- Keeps the coils of a motor off the sharp end faces of its iron core. One lies on each end, so 1,200 are needed a year.
- Datum: core axis, with a tooth on x.
- Core: 24 teeth, 4.5 mm wide with parallel sides, from radius 40.9 at the back of their tips to slot bottoms at radius 50.
- Coils: each wraps one tooth from radius 41.4 outward, and crosses the end 1.3 mm above the iron. The wire is laid by a needle moving through the slots.
- Slot film passes through the plate, along the tooth sides and slot bottom.
- Housing: a step of 103.6 mm bore surrounds one end.
- Winding temperature up to 120 °C; 36 V supply.

Wire pulled round a punched edge would lose its enamel, so the plate must cover each tooth to its full width and stay stiff while the coil is wound. I use 1 mm glass-filled phenolic laminate, class F, which leaves 0.3 mm under the end turns.

- The outline follows the 4.5 mm teeth, so the plate supports the turns without narrowing the slots for the needle.
- It leaves out the tooth tips: the bore is 82.2 mm, radius 41.1, just inside the first turn at 41.4.
- A ring out to 103 mm diameter joins the teeth. It is about 1.5 mm wide behind each slot and clears the housing step by 0.3 mm a side.
- Inner corners have a 0.6 mm radius, so a small router cutter can make them. A laser would char the laminate and leave a conducting edge.

CAD program (build123d, mm):

```python
"""Stator end plate."""

import math
from build123d import *

SLOTS, TOOTH_W, SLOT_MOUTH, SLOT_CORNER = 24, 4.5, 2.6, 0.5
TIP_R, SLOT_R = 40.9, 50  # back of the tooth tips, and the slots' bottom
SLOT_PITCH = 360 / SLOTS
END_PLATE_T, END_PLATE_D, END_PLATE_BORE, END_PLATE_CORNER = 1, 103, 82.2, 0.6


def slot_side(inset=0):
    """One side of a slot that lies along x, inset from the iron: the end of the tooth tip, the corner behind the tip, the bottom corner."""
    half = math.radians(SLOT_PITCH / 2)
    tip, flank, bottom = TIP_R + inset, TOOTH_W / 2 + inset, SLOT_R - inset
    return [((tip - SLOT_MOUTH / 2 * math.sin(half)) / math.cos(half), SLOT_MOUTH / 2),
            (tip * math.cos(half) + flank * math.sin(half), tip * math.sin(half) - flank * math.cos(half)),
            (bottom, bottom * math.tan(half) - flank / math.cos(half))]


def slot_gap(inset=0, corner=SLOT_CORNER):
    """The room between two teeth, as if they had no tips."""
    _, (x0, y0), (x1, y1) = slot_side(inset)
    x, y = 2 * x0 - x1, 2 * y0 - y1
    with BuildSketch() as gap:
        Polygon((x, -y), (x1, -y1), (x1, y1), (x, y), align=None)
        fillet(gap.vertices().group_by(Axis.X)[-1], corner)
    return gap.sketch


def end_plate_outline():
    """The teeth without their tips, on a narrow ring."""
    with BuildSketch() as outline:
        Circle(END_PLATE_D / 2)
        Circle(END_PLATE_BORE / 2, mode=Mode.SUBTRACT)
        with PolarLocations(0, SLOTS, SLOT_PITCH / 2):
            add(slot_gap(corner=END_PLATE_CORNER), mode=Mode.SUBTRACT)
    return outline.sketch


with BuildPart() as plate:
    extrude(end_plate_outline(), END_PLATE_T)

result = plate.part
```
